A slack bundle of wires, about 13 mm thick, runs through the middle of a robot joint and twists half a turn each way. It needs a guard against the hollow motor shaft around it, which is bored 40 mm and spins at 2,200 rpm. The guard turns with the joint's output and also drives its encoder.

Measure from the stop shoulder in the output hub, toward the rear:
- 0 to 18: hub bore, 37.5 mm; the only fixing, and it must not creep. The shoulder's own bore is 32.
- 18 to 45: gear parts that turn with the hub, bored 39.5 mm; from 31 on, a circle of their screw heads that leaves 39 mm
- 45 to 51: a rubber V-ring, for shafts of 38 mm and up, grips the guard and keeps grease out of the motor
- 51 to 184.5: motor shaft
- 190.5 to 196.5: encoder ring, bore 37.5, held by set screws
- 197.1 to 201.8: plastic bush, 37.56 mm when fitted.

800 a year.

Between screw heads that leave 39 mm and a V-ring that wants at least 38 mm there is little choice. Stock stainless tube of 38.1 mm fits both. It leaves 0.45 mm to the heads, which turn with it, and 0.95 mm to the spinning shaft. Its drawn surface stays untouched along the middle, where the seal grips, so only the two ends are turned. Stainless needs no coating that could flake into the encoder.

The bore is 32 mm, flush with the hub's shoulder, so the wires meet no step and have room to twist.

The front end is turned to 37.55 mm, a 0.05 press in the hub, and driven home against the shoulder. At the rear a 37.46 mm journal, 13 mm long, takes the encoder ring with a sliding fit and runs in the bush with 0.1 mm of play. The tube is 200.7 mm long, so it ends inside the bush with 3.6 mm of bearing. All edges that wires or seals pass are broken.

The part in build123d (millimetres):

```python
"""Cable tube 50. The hub's stop shoulder is at z = 42, and the rear lies toward -z."""

from dataclasses import dataclass
from functools import cache
from math import cos, hypot, radians, sin
from build123d import *

PILOT_PLAY = 0.04
TUBE_PRESS = 0.05
CAP_HEAD = {3: 5.5, 4: 7, 5: 8.5, 6: 10, 8: 13, 10: 16, 12: 18, 14: 21}  # ISO 4762


@dataclass(frozen=True)
class Bolts:
    """A circle of screws, set half a step off the x axis, or in two rows about the y axis if they stand `crowded` degrees apart."""
    circle: float
    count: int
    d: int
    length: int
    crowded: float = 0

    @property
    def spots(self):
        if self.crowded:
            return tuple(polar(self.circle / 2, side + (k + 0.5 - self.count / 4) * self.crowded) for side in (90, 270) for k in range(self.count // 2))
        return tuple(polar(self.circle / 2, (k + 0.5) * 360 / self.count) for k in range(self.count))


GEAR_EFFICIENCY = 0.8
ROTOR_NUT_T = 6
SEAM_SEAL_SECTION = 2.5
BALL_BEARING_WIDTH = 7
MOTOR_BACK_WALL = 9.5
SENSOR_SPIGOT = 1.5
STANDOFF_LONG = 12
STANDOFF_SHORT = 8
BOARD_T = 1.6
CARRIER_T = 4.76
TUBE_STOP = 1.5


@dataclass(frozen=True)
class Rear:
    """Board, encoder rings, tube carrier and cable bracket behind a motor."""
    name: str
    board_d: float
    board_hole: float
    bush_seat: float
    standoff_circle: float
    ring_d: float
    pole_pairs: int  # of a ring's master track; its nonius track has one fewer
    bundle_room: float


LARGE = Rear("large", board_d=98, board_hole=42, bush_seat=42, standoff_circle=84, ring_d=65, pole_pairs=64, bundle_room=6.5)


class Drive:
    """One size of joint cartridge. z = 0 is the ledge that it sits on, and +z points to the output."""

    def __init__(self, **sizes):
        vars(self).update(sizes)
        self.case_d = self.bearing_d + 3
        self.skirt_bore = self.bearing_d + 2 * SEAM_SEAL_SECTION
        self.rated = round(self.motor_torque * self.ratio * GEAR_EFFICIENCY)  # the peak is the gear's
        self.bearing_top = self.case_t + self.bearing_w
        self.seam_seal = self.case_t + self.bearing_w / 2 - 1
        self.collar_d = self.case_bolts.circle - CAP_HEAD[self.case_bolts.d] - 1
        self.tie_bolts = Bolts(self.case_bolts.circle, 2, *self.tie_screw)
        self.hub_top = self.bearing_top + self.retainer_t + self.case_bolts.d
        self.hub_face = self.hub_top - SENSOR_SPIGOT
        self.output = self.hub_top + 1 + self.sensor_t
        self.spline_bottom = self.flex_face - self.gear_length
        self.spline_top = self.spline_bottom + self.spline_w
        self.shield_top = self.spline_bottom + 2.5
        self.wave_bottom = self.shield_top + 1
        self.shaft_tip = self.spline_top + ROTOR_NUT_T
        self.motor_face = self.spline_bottom - self.shield_t
        self.front_bearing = self.spline_bottom - 3.5 - BALL_BEARING_WIDTH
        self.stator_top = self.motor_face - 2.5
        self.stator_bottom = self.stator_top - self.stator_length
        self.motor_floor = self.stator_bottom - 1.5
        self.rear_bearing = self.motor_floor - BALL_BEARING_WIDTH
        self.motor_back = self.motor_floor - MOTOR_BACK_WALL
        self.lead_level = self.motor_floor - 2.5
        self.brake_back = self.motor_back - self.brake_w
        self.shaft_end = self.brake_back - 9
        self.board_level = self.brake_back - STANDOFF_LONG
        self.board_back = self.board_level - BOARD_T
        self.carrier_back = self.board_back - STANDOFF_SHORT - CARRIER_T
        self.tube_top, self.tube_end = self.hub_face - TUBE_STOP, self.carrier_back + 1.2
        self.flex_floor = self.flex_face - self.boss_t
        self.wave_seat, self.rotor_seat, self.tail_d = self.shaft_d - 2, self.shaft_d + 3, self.shaft_d - 1
        self.tail_flats, self.wave_flats = self.tail_d - 1.5, self.shaft_thread + 0.2
        self.wave_span = self.wave_bottom - 0.5, self.spline_top - 2 * self.shaft_pitch
        self.heads_bore = max(self.stator_bore + 2, self.ball_d + 7)
        self.tube_journal = self.tube_d - PILOT_PLAY
        self.gauge_radius = (self.sensor_ring + self.sensor_rim - 2) / 4


SIZE_50 = Drive(
    name="50", ratio=160, motor_torque=10, rpm=2200, amps=8.2, peak=1530, brake_torque=12, brake_amps=0.7, rear=LARGE,
    bearing_d=204, bearing_split=164, bearing_bore=140, bearing_w=25, case_t=8, pilot_d=174, retainer_t=4,
    land_d=150, seal_d=170, seal_w=8, nut_d=130, flex_face=24, gear_length=64, flex_d=127, boss_d=80, boss_t=8, clamp_d=83, clamp_t=5, clamp_edge=2.5,
    spline_d=170, spline_w=25, shield_t=5, motor_flange=8, motor_d=135, stator_d=126, stator_bore=80, stator_length=50,
    shaft_d=50, shaft_bore=40, shaft_thread=46, shaft_pitch=1, sleeve_d=55, shaft_seal_d=63, ball_bearing="6810", ball_d=65,
    plug="Mega-Fit 2x2", socket=(14, 15, 14), earth_angle=35, lead_angle=-90, brake_d=104, brake_w=25, tube_stock=38.1, tube_d=37.5, tube_bore=32,
    sensor_d=176, sensor_t=20, sensor_ring=114, sensor_rim=136, spoke=8, dowel=8, link_wall=14, ledge_depth=28,
    case_bolts=Bolts(190, 12, 8, 55), tie_screw=(5, 35), spline_bolts=Bolts(150, 12, 8, 50), flex_bolts=Bolts(60, 8, 14, 30),
    sensor_bolts=Bolts(94, 12, 10, 35), link_bolts=Bolts(156, 12, 10, 30), brake_bolts=Bolts(92, 3, 5, 25),
    grams=dict(outer=1850, inner=1100, spline=1650, flex=470, wave=950, stator=2650, rotor=735, brake=1090, disc=75, ball=52))


def polar(radius, angle):
    return radius * cos(radians(angle)), radius * sin(radians(angle))


def chamfered(outline):
    """(radius, z) points of a turned outline of (diameter, z) corners; a third number chamfers that corner."""
    points = []
    for k, (d, z, *edge) in enumerate(outline):
        for other in (outline[k - 1], outline[(k + 1) % len(outline)]) if edge else ():
            share = edge[0] / hypot((other[0] - d) / 2, other[1] - z)
            points.append(((d + (other[0] - d) * share) / 2, z + (other[1] - z) * share))
        if not edge:
            points.append((d / 2, z))
    return points


def half_section(outline):
    return Face(Wire.make_polygon([(r, 0, z) for r, z in chamfered(outline)]))


def drill(*patterns):
    """Cuts hole patterns in the part being built."""
    if patterns:
        add([cutter for holes in patterns for cutter in holes.cutters()], mode=Mode.SUBTRACT)


def turned(outline, holes=()):
    with BuildPart() as piece:
        revolve(half_section(outline), Axis.Z)
        drill(*holes)
    return piece.part


def cable_tube(s):
    """Turns with the output and shields the harness from the rotor. It is pressed home in the hub; its other end carries the output's encoder ring and runs in a bush."""
    stock, seat = s.tube_stock, s.tube_d + TUBE_PRESS
    return [(s.tube_bore, s.tube_end, 0.3), (s.tube_journal, s.tube_end, 0.3), (s.tube_journal, s.board_level), (stock, s.board_level + 1),
            (stock, s.flex_face - 2), (seat, s.flex_face - 1), (seat, s.tube_top, 0.3), (s.tube_bore, s.tube_top, 0.3)], []


@cache
def make_cable_tube(s):
    return turned(*cable_tube(s))


result = make_cable_tube(SIZE_50)
```
